To vent a vacuum chamber gently, nitrogen at 1 bar over atmosphere must be held to about 30 l/min, with nothing to adjust or drift. The part sits in a gas line between two face-seal nipples of 316L, whose sealing faces must end up 124 mm apart. Each nipple is 33 mm long from that face to the end of its plain neck; the neck is 9.53 mm in diameter and the bore 4.6 mm. The next gas line runs 48 mm to one side. The gas goes on to bare wafers, so it must pick up no particles and no air. Quantity: 20 a year.

A fixed orifice does the job. Nitrogen at 2 bar absolute chokes at roughly 22.4 l/min per mm², so a 1.4 mm hole (1.54 mm²) passes about 30 l/min with a discharge factor of 0.85. It stays choked until the chamber is nearly back at atmosphere, so the flow hardly changes during the vent.

The body is 16 mm bright bar in 316L, like the nipples that are welded into it. Each end has a 9.6 mm socket, 4 mm deep, with 3.2 mm of wall round the neck. That sets the length at 124 − 2 × 33 + 2 × 4 = 66 mm.

On the lathe, 4.6 mm bores come in from both ends and leave a 3 mm web for the orifice. I put the web 9 mm from one end, not in the middle, so the thin drill reaches in only 12 mm.

The part in build123d (millimetres):

```python
"""Vent restrictor. Welded between two nipples whose sealing faces stand MFC_L apart, with z = 0 midway; its orifice passes 30 l/min of nitrogen at 1 bar."""

from build123d import *

GAS_BORE = 4.6
NIPPLE_L = 33
WELD_SOCKET = 4
MFC_L = 124
NIPPLE_SOCKET = 9.6
RESTRICTOR_D, RESTRICTOR_HALF, ORIFICE_D, ORIFICE_SPAN = 16, MFC_L / 2 - NIPPLE_L + WELD_SOCKET, 1.4, (-24, -21)


def both(size, middle=0):
    return middle - size, middle + size


CUT = Mode.SUBTRACT


def disc(d, z0, z1, mode=Mode.ADD):
    with Locations((0, 0, (z0 + z1) / 2)):
        Cylinder(d / 2, abs(z1 - z0), mode=mode)


with BuildPart() as part:
    disc(RESTRICTOR_D, *both(RESTRICTOR_HALF))
    for end, floor in zip(both(RESTRICTOR_HALF), ORIFICE_SPAN):
        disc(NIPPLE_SOCKET, *both(WELD_SOCKET, end), CUT)
        disc(GAS_BORE, end, floor, CUT)
    disc(ORIFICE_D, *ORIFICE_SPAN, CUT)

result = part.part
```
